A polypropylene centrifuge rotor needs a metal core that seats it on the drive. Users drop the rotor on at any angle, often in gloves. Datum: rotor axis, z = 0 on the underside of the rotor's web; mm.
- Web: 18 thick, bore 38; below it a hollow of radius 56.
- Drive: 29 in diameter from z −36 to −14, then a cone of 20° per side, 9.3 across at z 13, then an M8 stud.
- Drive pin: 4 x 36, crosswise at z −27; it carries 0.3 N m either way.
- A cap lies on the web. Its underside has a recess 38 across, to z 20. A nut presses on the cap with 3,100 N, which must not squeeze the plastic.
- Three M4 screws on radius 26 come down through cap and web to z −7.
- The motor's boss ends at z −43.
- 6,000 rpm; autoclaved at 121 °C with the rotor.
- 2,000 a year.

The hub is turned from aluminium 6061-T6, which keeps the lifted rotor light, then slotted and tapped on a mill and anodised.

Its bore fits the drive only on the cone, from 29 down to 13 mm diameter. Below that it is 29.6 mm wide, so the straight part can't compete with the seat.

Four cuts right across the foot give eight slots, one at every 45°. They are 4.4 mm wide for the 4 mm pin. Ramps at 45° widen each to 14 mm at the foot and meet their neighbours as far out as the pin reaches, so the rotor's weight turns the pin into a slot from any angle. The slots end 1 mm above the pin, so the cone seats first.

A flange 64 mm wide and 6 mm thick carries the web and takes the three screws. Above it the hub is 38.08 mm, a light press in the web's bore. It rises 2 mm past the web and meets the cap, so the nut's force runs from metal to metal and down to the cone.

CAD program (CadQuery, mm):

```python
"""Rotor hub. Its z = 0 lies 174 mm below the brief's datum, the underside of the rotor's web, which is at Z_WEB here."""

from math import radians, tan
import cadquery as cq

Z_WELL = 192
Z_WEB = 174
HUB_D = 38
HUB_FLANGE = (64, 6)
Z_HUB = 139
Z_HUB_TOP = 194
PRESS = 0.08
HUB_SCREWS = (26, 90, 360, 3)  # radius, start angle, sweep, count
CONE_D = 29
CONE_ANGLE, Z_SEAT, HUB_BORES = 20, 160, (29.6, 13)  # steep enough to let the rotor go
Z_PIN = 147
PIN_D = 4
Z_SLOT = Z_PIN + PIN_D / 2 + 1
SLOT_W = PIN_D + 0.4
HUB_SLOTS, RAMP_H = 4, 7


def cone_z(r):
    return Z_SEAT + (CONE_D / 2 - r) / tan(radians(CONE_ANGLE))


def turned(*points):
    """A solid of revolution about z from (r, z) corners."""
    return cq.Workplane("XZ").polyline(points).close().revolve(360, (0, 0, 0), (0, 1, 0))


def hub_profile():
    r, brim, low = HUB_D / 2, HUB_FLANGE[0] / 2, Z_WEB - HUB_FLANGE[1]
    return [(r, Z_HUB), (r, low), (brim, low), (brim, Z_WEB), (r + PRESS / 2, Z_WEB), (r + PRESS / 2, Z_WELL - 1), (r - 0.01, Z_WELL), (r - 0.01, Z_HUB_TOP - 0.5), (r - 0.5, Z_HUB_TOP)]


def hub_bore():
    wide, narrow = (d / 2 for d in HUB_BORES)
    return [(wide, Z_HUB), (wide, cone_z(wide)), (narrow, cone_z(narrow)), (narrow, Z_HUB_TOP)]


# Ramps between its slots turn the drive pin into the nearest one, however the rotor is put on
half, knee = SLOT_W / 2, Z_HUB + RAMP_H - SLOT_W / 2
slot = (
    cq.Workplane("YZ")
    .polyline([(-RAMP_H, Z_HUB), (RAMP_H, Z_HUB), (half, knee), (half, Z_SLOT), (-half, Z_SLOT), (-half, knee)])
    .close()
    .extrude(HUB_D, both=True)
)

hub = turned(*hub_profile(), *reversed(hub_bore()))
for k in range(HUB_SLOTS):
    hub = hub.cut(slot.rotate((0, 0, 0), (0, 0, 1), k * 180 / HUB_SLOTS))

result = (
    hub.copyWorkplane(cq.Workplane("XY", origin=(0, 0, Z_WEB)))
    .polarArray(*HUB_SCREWS)
    .hole(4, HUB_FLANGE[1])
)
```
